Design the guard for a cable pulley on a leg exercise machine. It must keep a slack cable on the pulley and cover the cable's run toward the cam in front.

Datum: the pulley's axis, at the hub face on the user's side.
- Pulley: 100 mm across its rims, hub 22 mm wide. The wheel's side is 1 mm behind the hub face.
- Cable: 5 mm thick. It comes up from behind, passes over the top of the pulley with its middle 41 mm above the axis, leaves at the front and runs steeply down to the rear of the cam's rim. In a lift it leaves the pulley 39 mm ahead of the axis and 13 mm above it, and reaches the rim 70 mm ahead and 83 mm below.
- An M12 bolt through the pulley clamps the guard against the hub face.
- The cam's rim turns at 122 mm radius about a point 192 mm ahead of the datum and 85 mm below it. Stay clear of it. The cam's cable clamp stands out past the rim at the rear, and its side passes 1 mm behind the plane of the hub face.
- The machine's arm swings past 21 mm from the hub face, and the bolt's head must fit in there too. The arm's pin housing reaches in as far as the cam, within 96 mm of the cam's axis.
- Fingers and sweat reach it.
- Quantity: 2,000 a year.

One bolt and a flat hub face call for one piece of sheet: 3 mm S235, laser cut, bent once and powder-coated. At this volume that needs no press tool.

A 2.5 mm M12 washer holds the cheek off the hub, so the wheel runs 3.5 mm away from it, too close for the 5 mm cable to pass. Its top edge is bent over the pulley into a lip. The lip's underside is 54 mm above the axis, 4 mm from the rims, and a 5 mm cable cannot pass. It reaches 26.5 mm across from the cheek, 2 mm past the far side of the 22 mm hub. The bend's inside radius equals the sheet's thickness.

The lip runs from 30 mm behind the axis to 134 mm ahead, and covers the cable's way to the cam from above only. Below it the cheek's front edge follows a 105 mm radius about the cam's axis, 9 mm outside the arm's pin housing. Round the pulley the cheek follows a 48 mm radius, inside the rims. The bolt hole is 12.5 mm, and two 38 × 10 mm slots open the face.

A cheek that stopped short of the cam's rim would hide only the first 27 mm of the cable's 101 mm down to it. The other 74 mm would be open from the user's side, and fingers could be drawn in at the rim. So the cheek reaches down beside the cable to 95 mm below the axis and back to 34 mm ahead of it. It laps the side of the rim by 17 mm and hides the places where the cable runs on to the rim and, on the way back, on to the pulley. Flat against the hub, it would pass the cable clamp by only 1 mm. The washer makes that 3.5 mm, and leaves 7.5 mm to the rim. The bolt's head still clears the arm by 5 mm.

As the plates come down, the clamp rises past the cheek's lower edge and could shear a finger there. So the designer of the cam's post is asked for a side cover on the post. It must carry on from that edge, in the cheek's plane and with a gap of 3 mm at most, over the clamp's whole 165° path round the cam. The clamp's screws reach out to 158 mm from the cam's axis, so the cover must span from 105 to 165 mm radius. Until it is fitted, the shear point stays open.

Fingers reach the free corners of the lip and the cheek, and could be cut on square ones in 3 mm steel. They are rounded to 5 mm, and all cut edges are broken before coating.

The part in CadQuery (millimetres):

```python
"""Pulley guard."""

from math import sqrt
import cadquery as cq

THIN = 3
M12_HOLE = 12.5
GUARD_R, GUARD_TOP, GUARD_FRONT, GUARD_REAR, GUARD_W = 48, 57, -134, 30, 29.5
GUARD_LOW, CORNER = -95, 5  # break all cut edges before coating
CAM_X, CAM_Y, EDGE_R = -192, -85, 105  # the cam's axis, and the cheek's front edge about it
WASHER = 2.5  # between hub and cheek, to clear the cam's cable clamp


def guard_cheek():
    """The guard's face about the pulley bolt, up to where its bend starts."""
    top = GUARD_TOP - 2 * THIN
    return (
        cq.Workplane("XY")
        .moveTo(-GUARD_R / sqrt(2), -GUARD_R / sqrt(2))
        .threePointArc((GUARD_R, 0), (GUARD_REAR, sqrt(GUARD_R**2 - GUARD_REAR**2)))
        .lineTo(GUARD_REAR, top)
        .lineTo(GUARD_FRONT, top)
        .lineTo(GUARD_FRONT, CAM_Y + sqrt(EDGE_R**2 - (GUARD_FRONT - CAM_X)**2))
        .radiusArc((CAM_X + sqrt(EDGE_R**2 - (GUARD_LOW - CAM_Y)**2), GUARD_LOW), EDGE_R)
        .lineTo(-GUARD_R / sqrt(2), GUARD_LOW)
        .close()
        .pushPoints([(0, 0)])
        .circle(M12_HOLE / 2)
        .polarArray(27, 135, 360, 2)
        .slot2D(38, 10, 90)
        .extrude(THIN)
        .edges("|Z and <Y")  # the two lower corners
        .fillet(CORNER)
        .edges("|Z and <X")
        .edges("<Y")  # the front corner, below the lip
        .fillet(CORNER)
    )


# the lip that is bent over the pulley
lip = (
    cq.Workplane("YZ", origin=(GUARD_FRONT, 0, 0))
    .moveTo(GUARD_TOP - 2 * THIN, THIN)
    .radiusArc((GUARD_TOP, -THIN), 2 * THIN)
    .lineTo(GUARD_TOP, THIN - GUARD_W)
    .lineTo(GUARD_TOP - THIN, THIN - GUARD_W)
    .lineTo(GUARD_TOP - THIN, -THIN)
    .radiusArc((GUARD_TOP - 2 * THIN, 0), -THIN)
    .close()
    .extrude(GUARD_REAR - GUARD_FRONT)
    .edges("|Y and <Z")  # the free corners
    .fillet(CORNER)
)

result = guard_cheek().union(lip).translate((0, 0, WASHER))
```
